One pinion is to serve two small motors in the same toy, so we need 100,000 a year. Measure from each motor's front face, along its 2 mm shaft. A fine knurl, 2.05 mm across, lies next to the motor's nose; the rest of the shaft is plain.

Drive motor: nose 1.2 mm high, shaft 8 mm long. The pinion turns a crown gear of 24 teeth whose teeth lie 4.7 to 5.9 mm out. Their tips come to 1.7 mm from the shaft's axis, their roots to 2.8 mm. Another gear passes 8.4 mm out.

Generator motor: nose 1.6 mm high, shaft 9 mm long. The pinion is driven by a spur gear of 32 teeth, 10 mm away, lying 5.5 to 8.0 mm out.

Module 0.5, 20 degrees, 8 teeth. The torque reaches 1.2 mN m, at some 5,000 rpm, in silicone grease.

Eight teeth of module 0.5 leave very little material: between the root and a 2 mm shaft there is a ring only 0.5 mm thick. If that ring were pressed on, it could split. So the teeth get a plain 2.0 mm bore, and a hub behind them does the gripping. It is 5.2 mm across and 2.6 mm long, with a bore of 1.98 mm that bites on the knurl. The hub goes on first, so the knurl never passes through the toothed part.

The teeth are 3.8 mm long. Pushed flush with the drive motor's shaft they cover 4.2 to 8.0 mm. On the generator, 0.3 mm short of the shaft's end, they cover 4.9 to 8.7 mm. Both meshes are covered, and the hub stays clear of both gears.

The profile is shifted outward by 0.3 of the module, which thickens the weak roots. Acetal suits the speed and the grease, and moulding gives teeth and bore in one shot.

The part in OpenSCAD (millimetres):

```openscad
// Pinion. The free end of its teeth lies on z = 0 and its hub points to -z, toward the motor.
//
// The motor's front face is at z = -8.0 on the drive motor and at z = -8.7 on the generator.

$fn = 96;
eps = 0.01;

LEAD = 0.3;  // lead-in chamfer
MODULE = 0.5;
PRESSURE_ANGLE = 20;
SHIFT = 0.3;
BACKLASH = 0.08;
ADDENDUM = 0.85;
MOTOR_TEETH = 8;
MOTOR_FACE = 3.8;
PINION_HUB_D = 5.2;
PINION_HUB_L = 2.6;
PINION_TIGHT = 0.02;  // only the hub grips, on a fine knurl of 2.05 next to the motor's nose
MOTOR_SHAFT_D = 2;

function polar(r, angle) = [r * cos(angle), r * sin(angle)];
function involute(angle) = tan(angle) - angle * PI / 180;

// Centre of the circle through three points.
function centre(a, b, c) =
    let (u = b - a, v = c - a, d = 2 * (u.x * v.y - u.y * v.x))
    a + [v.y * (u * u) - u.y * (v * v), u.x * (v * v) - v.x * (u * u)] / d;

// Points of a short arc from a through b to c.
function arc(a, b, c, steps = 16) =
    let (
        m = centre(a, b, c),
        r = norm(a - m),
        start = atan2(a.y - m.y, a.x - m.x),
        end = atan2(c.y - m.y, c.x - m.x)
    )
    [for (i = [0:steps]) m + polar(r, start + (end - start) * i / steps)];

// Involute teeth, the first on +X. Pinions are shifted out, so centre distances stay standard.
module teeth_outline(teeth) {
    pitch = MODULE * teeth / 2;
    base = pitch * cos(PRESSURE_ANGLE);
    tip = pitch + MODULE * (ADDENDUM + SHIFT);
    root = pitch - MODULE * (1.25 - SHIFT);
    thick = MODULE * (PI / 2 + 2 * SHIFT * tan(PRESSURE_ANGLE)) - BACKLASH / 2;
    function half(r) = 180 / PI * (thick / (2 * pitch) + involute(PRESSURE_ANGLE)
        - involute(acos(min(base / r, 1))));
    low = max(base, root);
    middle = low + 0.45 * (tip - low);

    flank = concat(
        [polar(root - 0.2, half(low))],
        arc(polar(low, half(low)), polar(middle, half(middle)), polar(tip, half(tip)))
    );
    other_flank = [for (i = [len(flank) - 1:-1:0]) [flank[i].x, -flank[i].y]];

    circle(root);
    for (i = [0:teeth - 1])
        rotate(i * 360 / teeth)
            polygon(concat(flank, other_flank));
}

// A hole up from its chamfered mouth at z0 to z1.
module bore(z0, z1, d) {
    translate([0, 0, z0 - eps]) {
        cylinder(h = z1 - z0 + 2 * eps, d = d);
        cylinder(h = LEAD + eps, r1 = d / 2 + LEAD + eps, r2 = d / 2);
    }
}

module pinion() {
    difference() {
        union() {
            translate([0, 0, -MOTOR_FACE - eps])
                linear_extrude(MOTOR_FACE + eps)
                    teeth_outline(MOTOR_TEETH);
            translate([0, 0, -MOTOR_FACE - PINION_HUB_L])
                cylinder(h = PINION_HUB_L, d = PINION_HUB_D);
        }
        bore(-MOTOR_FACE - PINION_HUB_L, -MOTOR_FACE, MOTOR_SHAFT_D - PINION_TIGHT);
        translate([0, 0, -MOTOR_FACE])
            cylinder(h = MOTOR_FACE + eps, d = MOTOR_SHAFT_D);
    }
}

pinion();
```
